An upright servomotor turns a patient-positioning robot about its base through two spur gears; this is the small wheel on the motor's shaft. All heights are measured down from the motor's mounting face. The shaft is 32 mm in diameter and 58 long, with a key 10 wide from 14 to 55, whose top lies 19 from the axis. The mating gear has 96 teeth of module 2.5 at 20°, each thinned by 0.12 mm, lies between 37 and 62, and turns about an axis 150 mm away. The wheel enters with the motor through an 80 mm hole, and a fixed casing lies at 70. It passes up to 60 N m in short peaks, runs at up to 3,350 rpm in fluid gear grease, and should leave about 0.25 mm of backlash. Ten are needed a year.

The centre distance settles the teeth: 2 x 150 / 2.5 − 96 = 24, so the pitch circle is 60 mm. At 60 N m the tooth force is 60 / 0.030 = 2,000 N, and the root stress about 2,000 / (25 x 2.5 x 0.34) = 94 MPa. Strength is easy; wear at 3,350 rpm is not, so I take 42CrMo4 and harden the teeth by induction. The bore is ground afterwards, to take out the distortion.

The teeth are 27 wide and overlap the gear by 1 mm at either side. Each tooth is thinned by 0.12 for backlash, as are the gear's, which makes 0.24 together. The tip circle of 65 passes the 80 mm hole.

A hub of 52 mm carries an M6 set screw that bears on the key. It is smaller than the root circle of 53.75, so the hob runs out over it. The keyway's floor lies 19.3 from the axis, which leaves over 6 mm of steel under the teeth.

CAD program (CadQuery, mm):

```python
"""Pinion. z = 0 is its lower end, 63 below the motor's mounting face, and z points up toward the motor."""

import math
import cadquery as cq


def polar(r, angle):
    return r * math.cos(math.radians(angle)), r * math.sin(math.radians(angle))


MOTOR_SHAFT = 32
MODULE = 2.5
PINION_TEETH = 24
BACKLASH = 0.12
PINION_WIDE, PINION_LONG, PINION_HUB, PINION_SCREW = 27, 45, 52, 36
SCREW = 6
KEYWAY = (10, 19.3)  # width, floor from the axis; as in DIN 6885


def flank(radius, base, half):
    """Half the angle of an involute tooth at a radius; half is that at the base circle."""
    roll = math.acos(min(base / radius, 1))
    return half - math.tan(roll) + roll


def tooth_flank(teeth):
    """Radii and half angles up one flank of a 20 degree tooth."""
    pitch, pressure = MODULE * teeth / 2, math.radians(20)
    half = (math.pi * MODULE / 2 - BACKLASH) / (2 * pitch) + math.tan(pressure) - pressure
    return [(r, flank(r, pitch * math.cos(pressure), half)) for r in (pitch + MODULE * k for k in (-1.25, -0.7, -0.3, 0.1, 0.55, 1))]


def spur(teeth):
    profile, rise = cq.Workplane("XY"), tooth_flank(teeth)
    for k in range(teeth):
        near, far = ([polar(r, 360 * k / teeth + side * math.degrees(a)) for r, a in rise] for side in (-1, 1))
        profile = profile.lineTo(*near[0]) if k else profile.moveTo(*near[0])
        profile = (
            profile.spline(near[1:], includeCurrent=True)
            .lineTo(*far[-1])
            .spline(far[-2::-1], includeCurrent=True)
        )
    return profile.close()


def keyway(wide, floor, long):
    return cq.Workplane("XY").box(floor, wide, long, centered=(False, True, False))


hub = cq.Workplane("XY").circle(PINION_HUB / 2).extrude(PINION_LONG)
screw = cq.Workplane("YZ", origin=(0, 0, PINION_SCREW)).circle(SCREW / 2).extrude(PINION_HUB / 2 + 1)

pinion = (
    spur(PINION_TEETH)
    .extrude(PINION_WIDE)
    .union(hub)
    .faces(">Z")
    .workplane(origin=(0, 0, PINION_LONG))
    .hole(MOTOR_SHAFT)
    .faces(">Z")
    .edges(cq.selectors.RadiusNthSelector(0))
    .chamfer(1)
    .cut(keyway(*KEYWAY, PINION_LONG))
    .cut(screw)
)

result = pinion
```
